A robotic thumb carries its motor in an open metal body. This part closes the back of it. Distances s run along the thumb from its hinge axis, y runs toward the back, x across.

- The body ends in a flat at y 13. Its outline is 23.4 mm wide at s 25, 22.4 at s 52, about 20 at s 65 and 10 at s 74.5, and the cover must continue it.
- Motor: 13 mm across, axis at y 13.6, from s 10.6 to 56.6, with six thin leads beside it.
- Body's holes: 2.2 mm, 3 mm deep, at x 0, s 66. A 2.2 x 9.5 mm tapping screw comes from the palm side at x -8.9, s 38; its tip reaches y 17.
- A rubber bellows ends on an oval spigot shared with the body: 21.4 x 23 mm, centred at y 12, s 21 to 25. Its bead needs a groove 2.5 mm wide and 0.8 mm deep next to the thumb's shoulder.
- Handling loads only. 500 a year.

With only handling loads, this can be a thin shell: PC-ABS, moulded, with a 1.3 mm wall. The motor's back is at y 20.1 and the thumb's at 23 or more along it, so the wall leaves at least 1.5 mm for the leads. In the bead's groove the back is at y 22.7 and the wall only 1.04 mm, which still leaves 1.56 mm.

One screw is enough because two other features help it. A 2 mm peg enters the body's hole by 2.5 mm near the tip. At the root the cover forms the back of the oval spigot, and the bellows' bead grips that in its groove and holds both halves together.

The screw bites into a 4.4 mm boss with a 1.8 mm hole, 4.8 mm deep, so 4 mm of thread engages and the tip does not bottom. Boss and peg stand along the mould's pull with 1° of draft, as do the ends of the shell. The step inside the shell at s 27, where the room narrows into the spigot, has the same 1°: its face is 1.5 mm wide and runs along the pull for some 10 mm, and square to the thumb it would scrape on the core over all that length. No slide is needed, and no screw head shows on the back.

CAD program (CadQuery, mm):

```python
"""Thumb cover. The origin lies on the hinge axis and the thumb hangs from it, so z is -s."""

import math
import cadquery as cq

THUMB_ROWS = [(25, -11.7, 11.7, -0.5, 24.5, 2.3), (38, -11.6, 11.6, 0, 24, 2.3), (52, -11.2, 11.2, 1.8, 23.4, 2.3), (60, -11, 11, 0, 22.6, 2.3),
              (65, -10.5, 10.5, -1.8, 20.4, 2.3), (74.5, -8.8, 8.8, -2.5, 14.2, 2.3), (80.5, -6.4, 6.4, -0.5, 9.8, 2.3), (82.8, -3.8, 3.8, 1.9, 7.4, 2.2), (83.5, -1.2, 1.2, 3.9, 5.7, 2)]
CUFF_AT, CUFF_L, CUFF, CUFF_GROOVE_W, CUFF_GROOVE = THUMB_ROWS[0][0], 4, (10.7, 11.5), 2.5, 0.8  # spigot, with a groove for the bellows' bead
THUMB_MID = (THUMB_ROWS[0][3] + THUMB_ROWS[0][4]) / 2
THUMB_SPLIT = 13
THUMB_WALL = 1.3
THUMB_SCREW_AT = (-8.9, -38)
THUMB_BOSS_D = 4.4
THUMB_PEG_AT = 66
THUMB_PEG_D = 2
DRAFT = 1


def section(s, x0, x1, y0, y1, n, mid, spans):
    """The outline across the thumb at distance s: x0 to x1 wide at depth mid, y0 to y1 deep, of fullness n."""
    x, half, edges = (x0 + x1) / 2, (x1 - x0) / 2, []
    turns = [k * math.pi / 400 for k in range(401)]
    rise = [abs(math.sin(t)) ** (2 / n) if 0 < k < 400 else 0 for k, t in enumerate(turns)]
    for high in (y1 - mid, y0 - mid):
        fine = [cq.Vector(x - half * math.copysign(abs(math.cos(t)) ** (2 / n), math.cos(t)), mid + high * r, -s) for t, r in zip(turns, rise)]
        run = [0]
        for a, b in zip(fine, fine[1:]):
            run.append(run[-1] + (b - a).Length)
        points = [fine[0]]
        for k in range(1, spans):
            spot = run[-1] * k / spans
            i = sum(r <= spot for r in run) - 1
            points.append(fine[i] + (fine[i + 1] - fine[i]) * ((spot - run[i]) / (run[i + 1] - run[i])))
        points.append(fine[-1])
        ways = [cq.Vector(0, math.copysign(run[-1] / spans, way * high), 0) for way in (1, -1)]
        edges.append(cq.Edge.makeSpline(points, tangents=ways, parameters=list(range(spans + 1)), scale=False))
    return cq.Wire.assembleEdges(edges)


def between(rows, steps, s):
    """The row at distance s, on curves that pass through the given rows and never overshoot them."""
    rates = [[(v - u) / h for u, v in zip(a, b)] for a, b, h in zip(rows, rows[1:], steps)]
    slopes = [rates[0], *([2 * p * q / (p + q) if p * q > 0 else 0 for p, q in zip(a, b)] for a, b in zip(rates, rates[1:])), rates[-1]]
    k = 0
    while k < len(steps) - 1 and s > steps[k]:
        s, k = s - steps[k], k + 1
    t, h = s / steps[k], steps[k]
    return [(1 + 2 * t) * (1 - t) ** 2 * a + t * (1 - t) ** 2 * h * p + t * t * (3 - 2 * t) * b + t * t * (t - 1) * h * q
            for a, b, p, q in zip(rows[k], rows[k + 1], slopes[k], slopes[k + 1])]


def body(rows, grow=0, count=26, spans=10):
    """A smooth solid through rows. grow: so much larger all round."""
    flat = [(*r, (r[3] + r[4]) / 2) for r in rows]
    steps = [math.hypot(b[0] - a[0], max(abs(v - u) for u, v in zip(a[1:5], b[1:5]))) for a, b in zip(flat, flat[1:])]
    even = [between(flat, steps, i * sum(steps) / (count - 1)) for i in range(count)]
    return cq.Workplane(obj=cq.Solid.makeLoft([section(s, x0 - grow, x1 + grow, y0 - grow, y1 + grow, n, mid, spans)
                                               for s, x0, x1, y0, y1, n, mid in even]))


def oval(half_w, half_h, n=2.3):
    """The points of a full ellipse."""
    turns = [math.radians(a) for a in range(180, 540, 15)]
    reach = [(abs(math.cos(t)) ** n + abs(math.sin(t)) ** n) ** (-1 / n) for t in turns]
    return [(half_w * r * math.cos(t), half_h * r * math.sin(t)) for t, r in zip(turns, reach)]


def rod(d, start, length, draft):
    """A cone along y that widens by draft along its way."""
    return cq.Workplane(obj=cq.Solid.makeCone(d / 2, d / 2 + length * math.tan(math.radians(draft)), length, cq.Vector(*start), cq.Vector(0, 1, 0)))


def prism(points, width):
    """An outline of (y, z) points, drawn out to both sides of x = 0."""
    return cq.Workplane("YZ", origin=(-width / 2, 0, 0)).polyline(points).close().extrude(width)


def cuff(start, length, grow=0):
    """The oval spigot on which the bellows ends."""
    points = oval(CUFF[0] + grow, CUFF[1] + grow)
    return (
        cq.Workplane(cq.Plane(origin=(0, THUMB_MID, -start), xDir=(1, 0, 0), normal=(0, 0, -1)))
        .spline(points, periodic=True, parameters=list(range(len(points) + 1)), makeWire=True)
        .extrude(length)
    )


def thumb_cover_room(wall):
    """The room in the shell, with draft at the step where it narrows into the spigot."""
    step, lean = -CUFF_AT - 2, 20 * math.tan(math.radians(DRAFT))
    return (
        body(THUMB_ROWS[:6], grow=-wall)
        .cut(prism([(THUMB_SPLIT - 20, 0), (THUMB_SPLIT + 20, 0), (THUMB_SPLIT + 20, step - lean), (THUMB_SPLIT - 20, step + lean)], 40))
        .union(cuff(CUFF_AT - CUFF_L - 1, CUFF_L + 4, -CUFF_GROOVE - 0.8 * wall))
    )


def behind_split(start, end):
    """The cover's side of the thumb between two distances from the hinge, with draft at both."""
    lean = 20 * math.tan(math.radians(DRAFT))
    return prism([(THUMB_SPLIT, -start), (THUMB_SPLIT + 20, -start - lean), (THUMB_SPLIT + 20, lean - end), (THUMB_SPLIT, -end)], 40)


boss = (THUMB_SCREW_AT[0], THUMB_SPLIT, THUMB_SCREW_AT[1])
lip = cuff(CUFF_AT - CUFF_L, CUFF_L - CUFF_GROOVE_W)
neck = cuff(CUFF_AT - CUFF_L + 1, CUFF_L, -CUFF_GROOVE)
part = (
    body(THUMB_ROWS, count=30)
    .intersect(behind_split(CUFF_AT, 100))
    .union(neck.intersect(behind_split(0, 100)))
    .union(lip.intersect(behind_split(CUFF_AT - CUFF_L, CUFF_AT - CUFF_GROOVE_W)))
    .cut(thumb_cover_room(THUMB_WALL))
)
reach = thumb_cover_room(THUMB_WALL / 3)
for d, foot in ((THUMB_BOSS_D, boss), (THUMB_PEG_D, (0, THUMB_SPLIT - 2.5, -THUMB_PEG_AT))):
    part = part.union(rod(d, foot, 12, DRAFT).intersect(reach))
part = part.cut(rod(1.8, boss, 4.8, -DRAFT))

result = part
```
